This piece closes the front end of a sealed gas laser tube and lets the beam out. The tube is borosilicate 3.3 glass, 30 mm outside with a 1.5 mm wall, and is sealed to it in the flame. Inside is gas at 4 mbar, outside 1 bar, for the life of the tube.

Taking the tube's axis and end plane as datum:
- the beam, 0.5 mm wide, leaves on the axis;
- a flat window, 8 mm across and 2 mm thick, is sealed on outside, and its reflection must not return along the beam;
- three 1 mm pins in 2 mm glass beads pass through at 7.25 mm radius, 120° apart;
- a coil spring, 8 mm outside and 6.8 mm inside, pushes on the inner face around the axis with 5 N.

1,000 a year.

Same glass as the tube, borosilicate 3.3, so the flame seal does not crack as it cools. The disc is cut from sheet at the tube's 30 mm, drilled and ground.

Thickness follows from the air pressure. At 3 mm on the axis, and 2.87 mm at the thinnest edge, bending gives 1.24 × 0.1 MPa × (13.5/2.87)² = 2.7 MPa, doubled beside a hole to 5.5 MPa. I allow 7 MPa for annealed glass under lasting load.

The outer face is ground 0.5° askew. The window sealed on it throws its reflection 1° off the beam, many times the beam's own spread of about 0.06°. The inner face stays square for the seal and the spring.

The eye is 4 mm: wide for the beam, yet it leaves a 2 mm sealing land under the window and solid glass under the spring. The pin holes are 2.1 mm, 0.1 mm over the beads, which fuse in.

CAD program (FreeCAD, mm):

```python
"""Header. It closes the envelope and carries three pins; its outer face is ground askew for the window."""

import FreeCAD as App
import Part
from FreeCAD import Vector
from math import cos, radians, sin

GLUE = 0.1
EYE_D = 4
TUBE_D = 30
BEAD_D = 2
HEADER_T = 3
WEDGE = 0.5
PIN_CIRCLE, PIN_ANGLES = 7.25, (0, 120, 240)  # the cathode's pin, then the heater's two
PINS = [(PIN_CIRCLE * cos(radians(a)), PIN_CIRCLE * sin(radians(a))) for a in PIN_ANGLES]
HEADER_FACE = App.Placement(Vector(0, 0, -HEADER_T), App.Rotation(Vector(1, 0, 0), 180 + WEDGE))

header = Part.makeCylinder(TUBE_D / 2, 2 * HEADER_T, Vector(0, 0, -2 * HEADER_T))
waste = Part.makeBox(2 * TUBE_D, 2 * TUBE_D, 2 * HEADER_T, Vector(-TUBE_D, -TUBE_D, 0))
header = header.cut(waste.transformed(HEADER_FACE.toMatrix()))
header = header.cut(Part.makeCylinder(EYE_D / 2, 3 * HEADER_T, Vector(0, 0, -2 * HEADER_T)))
for x, y in PINS:
    header = header.cut(Part.makeCylinder((BEAD_D + GLUE) / 2, 3 * HEADER_T, Vector(x, y, -2 * HEADER_T)))

result = header
Part.show(result)
```
